This part is the backbone of a prosthetic foot, between ankle bracket and toe hinge. Datum: the ground under the ankle, x forward.

- Foot outline: heel end at x = -59, rounded to a 30 mm radius; 62 mm wide from x = -29, and 84 mm at the ball.
- Bracket: base 28 mm wide, x = -20 to 28, seated 12 mm up; M5 threads at x = -13 and 21, y = ±7; 4 mm dowel at x = 4.
- Toe hinge: 6 mm pin at x = 114, 18 mm up, in 8 × 10 mm bushes. The toe's lugs start at y = ±26.2, its plate at x = 108. A 29 mm spring sits mid-pin.
- Shell screws, 2.9 mm: x = -24, y = ±22, seat 18 mm up; x = 72, y = ±29, seat 12 mm up.
- Rubber below: 6 mm behind x = -3, 2 mm ahead. A 4 mm band wraps the heel behind x = -34.
- Load: 914 N upward at hinge or heel.
- Five a year; wet shoes.

Bending sets the section. With 914 N at the hinge, the moment where the pockets begin, at x = 38, is 914 × 0.076 = 69 N m. The plate is 10 mm thick there, with two pockets that leave a 3.5 mm floor and a 6 mm middle rib. That section has about 3,900 mm⁴, so the stress is about 105 MPa, far below the yield of 7075-T6. Each step repeats it, though, so fatigue is the nearer limit. The underside is in tension, with 69,000 × 4.1 / 3,900 = 73 MPa, and the 0.3 mm flute in each edge at x = 38 about doubles that, to some 150 MPa: 75 either way about a mean of 75. Wet shoes would pit bare 7075 and lower its fatigue strength, so the plate is anodised. The coat costs fatigue strength too: a thin, sealed one of about 10 µm takes up to a third of the bare metal's 160 MPa, and leaves about 105. With a tensile strength of about 570, 75/105 + 75/570 = 0.85, so the section holds. A thick hard coat can leave as little as 60 MPa, and 75/60 alone is over 1, so the plate must not be hard-anodised. Milling from solid suits five a year, and the pockets' 5.5 mm corners suit a stout cutter.

At the heel the plate rises to 18 mm on both sides of a 28.1 mm channel. The channel locates the bracket, and the raised sides stiffen the heel. The plate runs on inside the rubber band, so a heel strike goes into metal.

Two lugs, each 10 mm wide, hold the bushes. They stand 32 mm apart to leave room for the spring, and are reamed in line.

CAD program (build123d, mm):

```python
"""Sole plate."""

import math
from collections import namedtuple
from build123d import *

Y = Vector(0, 1, 0)
Z = Vector(0, 0, 1)
ON_BASE = (Align.CENTER, Align.CENTER, Align.MIN)
SIDES = (-1, 1)
Bore = namedtuple("Bore", "at way d depth kind blind sink cone pitch", defaults=("drill", False, None, None, None))
COARSE = {2.5: 0.45, 3: 0.5, 4: 0.7, 5: 0.8, 6: 1, 8: 1.25, 10: 1.5}
LEAD_IN = 0.4
DRILL_POINT = 140
REAM_STOCK = 0.2
DOWEL_PRESS = 0.02
TOE_AXIS = (114, 18)  # x and z in the foot, from the sole under the ankle
SMALL_BUSH_D, SMALL_BUSH_LENGTH = 8, 10  # wrapped composite bush 6 x 8 x 10
SOLE_SIDE = [(-59, 31, 30), (5, 31, 200), (104, 45, 200), (197, 25, 29)]  # the sole is symmetric
TREAD, PLATE_TOP, HEEL_PAD, HEEL_TOP = 2, 12, 6, 18
HEEL_BACK, HEEL_FRONT, HEEL_STEP, SPLIT = SOLE_SIDE[0][0], -3, 0, 108
HEEL_BAND, BAND_END, BAND_R = 4, -34, 3.2  # the heel block is a band; inside it the plate runs on over the pad and takes the heel's strike
PLATE_POCKETS, POCKET_FLOOR, POCKET_R = [(38, 94, -22, -3), (38, 94, 3, 22)], 5.5, 5.5
LUG_R = 6
LUG_ROOT = 96
LUG_INNER = 16
SOLE_EDGE_SEAMS = [-9, 38, 84]
EDGE_SEAM = (2, 0.3)
SHELL_SCREW_SEAT = 3
SHELL_SCREWS = [Bore((x, y, HEEL_PAD), Z, 3.2, HEEL_TOP - HEEL_PAD, sink=(6, HEEL_TOP - HEEL_PAD - SHELL_SCREW_SEAT)) for x, y in [(-24, -22), (-24, 22)]]
SHELL_SCREWS += [Bore((x, y, TREAD), Z, 3.2, PLATE_TOP - TREAD, sink=(6, PLATE_TOP - TREAD - SHELL_SCREW_SEAT)) for x, y in [(72, -29), (72, 29)]]
SCREW_ACCESS_D = 6.5
BRACKET_WIDTH = 28
BRACKET_PLAY = 0.1
BRACKET_BOLTS, BRACKET_DOWEL_X = [(x, y) for x in (-13, 21) for y in (-7, 7)], 4
BRACKET_SCREWS = [Bore((x, y, z), Z, 5.5, PLATE_TOP - z, cone=11.2) for x, y in BRACKET_BOLTS for z in [HEEL_PAD if x < HEEL_FRONT else TREAD]]
SOLE_HOLES = [*SHELL_SCREWS, *BRACKET_SCREWS, Bore((BRACKET_DOWEL_X, 0, PLATE_TOP), -Z, 4 - DOWEL_PRESS, 6, "ream", True),
              Bore((TOE_AXIS[0], -LUG_INNER - SMALL_BUSH_LENGTH, TOE_AXIS[1]), Y, SMALL_BUSH_D, 2 * (LUG_INNER + SMALL_BUSH_LENGTH), "ream")]


def rounded(corners):
    """A closed path from corners (x, y) or (x, y, radius). In a path, a point with a radius is reached by an arc, anticlockwise if it is positive."""
    path = []
    for before, corner, after in zip(corners[-1:] + corners[:-1], corners, corners[1:] + corners[:1]):
        if len(corner) == 2:
            path.append(corner)
            continue
        at, radius = Vector(corner[:2]), corner[2]
        back, on = (Vector(before[:2]) - at).normalized(), (Vector(after[:2]) - at).normalized()
        run = radius / math.tan(math.acos(back.dot(on)) / 2)
        start, end = at + back * run, at + on * run
        path += [(start.X, start.Y), (end.X, end.Y, math.copysign(radius, on.cross(back).Z))]
    return path


def face(path, plane=Plane.XY):
    """The face inside a path, on a plane."""
    edges = []
    for start, end in zip(path[-1:] + path[:-1], path):
        a, b = Vector(start[:2]), Vector(end[:2])
        if len(end) == 3:
            bulge = abs(end[2]) - math.sqrt(max(end[2] ** 2 - (b - a).length ** 2 / 4, 0))
            edges.append(Edge.make_three_point_arc(a, (a + b) / 2 + (b - a).normalized().cross(Z) * math.copysign(bulge, end[2]), b))
        elif (b - a).length > 1e-6:
            edges.append(Edge.make_line(a, b))
    return plane * Face(Wire(edges))


def rectangle(x0, x1, y0, y1, radius=0):
    return rounded([(x, y, radius) if radius else (x, y) for x, y in [(x0, y0), (x1, y0), (x1, y1), (x0, y1)]])


def both_sides(half):
    """The corners of a symmetric outline, from those of its left half."""
    return [(x, -y, *radius) for x, y, *radius in half] + half[::-1]


def level(z):
    return Plane.XY.offset(z)


def side(y):
    """The plane of x and z at y."""
    return Plane.XZ.offset(-y)


def turned(path):
    return face(path, Plane.XZ)


def pitch_of(bore):
    return bore.pitch or COARSE[bore.d]


def pilot_of(bore):
    """Diameter and depth of the drilled hole under a bore."""
    if bore.kind == "tap":
        return round(bore.d - pitch_of(bore), 2), bore.depth + 2 * pitch_of(bore) * bore.blind
    if bore.kind == "ream":
        return round(bore.d - REAM_STOCK, 1), bore.depth + 0.7 * bore.blind
    return bore.d, bore.depth


def mouth_of(bore):
    """Diameter of the countersink or lead-in at a bore's mouth."""
    return bore.cone or (bore.d + 2 * LEAD_IN if bore.kind in ("ream", "step", "slot") else bore.d)


def cutters(bores):
    """The solids that a list of bores takes away."""
    solids = []
    for bore in bores:
        sink_d, floor = bore.sink or (0, 0)
        pilot, deep = pilot_of(bore)
        path = [(0, 0), (sink_d / 2, 0), (sink_d / 2, floor)] if bore.sink else [(0, 0)]
        path += [(mouth_of(bore) / 2, floor), (bore.d / 2, floor + (mouth_of(bore) - bore.d) / 2), (bore.d / 2, bore.depth)]
        if bore.blind and bore.kind != "flat":
            path += [(pilot / 2, bore.depth), (pilot / 2, deep), (0, deep + pilot / 2 / math.tan(math.radians(DRILL_POINT / 2)))]
        else:
            path += [(0, bore.depth)]
        solids.append(Plane(origin=bore.at, z_dir=bore.way) * Solid.revolve(turned(path), 360, Axis.Z))
    return solids


def sole(z, inset=0):
    """The foot's outline at a height."""
    outline = face(rounded(both_sides(SOLE_SIDE)))
    return level(z) * (Face(outline.outer_wire().offset_2d(-inset)) if inset else outline)


def span(x0, x1):
    """All that lies between two places along the foot."""
    return Solid.make_box(x1 - x0, 200, 200, Plane((x0, -100, -50)))


def sole_sheet(x0, x1, z0, z1, bores=()):
    """A piece of rubber sheet to the foot's outline, with a hole under each screw."""
    with BuildPart() as sheet:
        extrude(sole(z0), z1 - z0, dir=Z)
        add(span(x0, x1), mode=Mode.INTERSECT)
        for bore in bores:
            if bore.kind == "drill" and x0 < bore.at[0] < x1:
                with Locations((*bore.at[:2], z0)):
                    Cylinder(max(SCREW_ACCESS_D, mouth_of(bore) + 0.4) / 2, z1 - z0, align=ON_BASE, mode=Mode.SUBTRACT)
    return sheet.part


def edge_seams(places, top):
    """Flutes up the edge of a plate, drilled just outside its outline."""
    d, depth = EDGE_SEAM
    halves = [(x, (sole(0) & Edge.make_line((x, 0), (x, 60))).length) for x in places]
    return [Bore((x, s * (half + d / 2 - depth), TREAD), Z, d, top - TREAD) for x, half in halves for s in SIDES]


def make_heel_block():
    with BuildPart() as block:
        add(sole_sheet(HEEL_BACK, BAND_END, HEEL_PAD, HEEL_TOP))
        extrude(sole(0, HEEL_BAND), HEEL_TOP, dir=Z, mode=Mode.SUBTRACT)
        fillet(block.edges().filter_by(Axis.Z).group_by(Axis.X)[-1].sort_by(Axis.Y)[1:3], BAND_R)
    return block.part


flutes = SOLE_EDGE_SEAMS

top, nose = TOE_AXIS[1] + LUG_R, TOE_AXIS[0] + LUG_R
flank = [(2 * HEEL_BACK, HEEL_PAD), (HEEL_FRONT, HEEL_PAD), (HEEL_FRONT, TREAD), (SPLIT, TREAD), (SPLIT, PLATE_TOP),
         (HEEL_STEP + HEEL_TOP - PLATE_TOP, PLATE_TOP), (HEEL_STEP, HEEL_TOP), (2 * HEEL_BACK, HEEL_TOP)]
with BuildPart() as plate:
    extrude(sole(TREAD), HEEL_TOP - TREAD, dir=Z)
    extrude(face(flank, side(0)), 60, both=True, mode=Mode.INTERSECT)
    add(make_heel_block(), mode=Mode.SUBTRACT)
    with Locations((0, 0, PLATE_TOP)):  # the channel that locates the bracket
        Box(-2 * HEEL_BACK, BRACKET_WIDTH + BRACKET_PLAY, HEEL_TOP, align=ON_BASE, mode=Mode.SUBTRACT)
    for pocket in PLATE_POCKETS:
        extrude(face(rectangle(*pocket, POCKET_R), level(POCKET_FLOOR)), PLATE_TOP, dir=Z, mode=Mode.SUBTRACT)
    for s in SIDES:  # hinge lugs
        extrude(face(rounded([(LUG_ROOT, PLATE_TOP), (nose, PLATE_TOP), (nose, top, LUG_R), (LUG_ROOT, top, LUG_R)]), side(s * LUG_INNER)), SMALL_BUSH_LENGTH, dir=s * Y)
    add(cutters([*SOLE_HOLES, *edge_seams(flutes, HEEL_TOP)]), mode=Mode.SUBTRACT)

result = plate.part
```
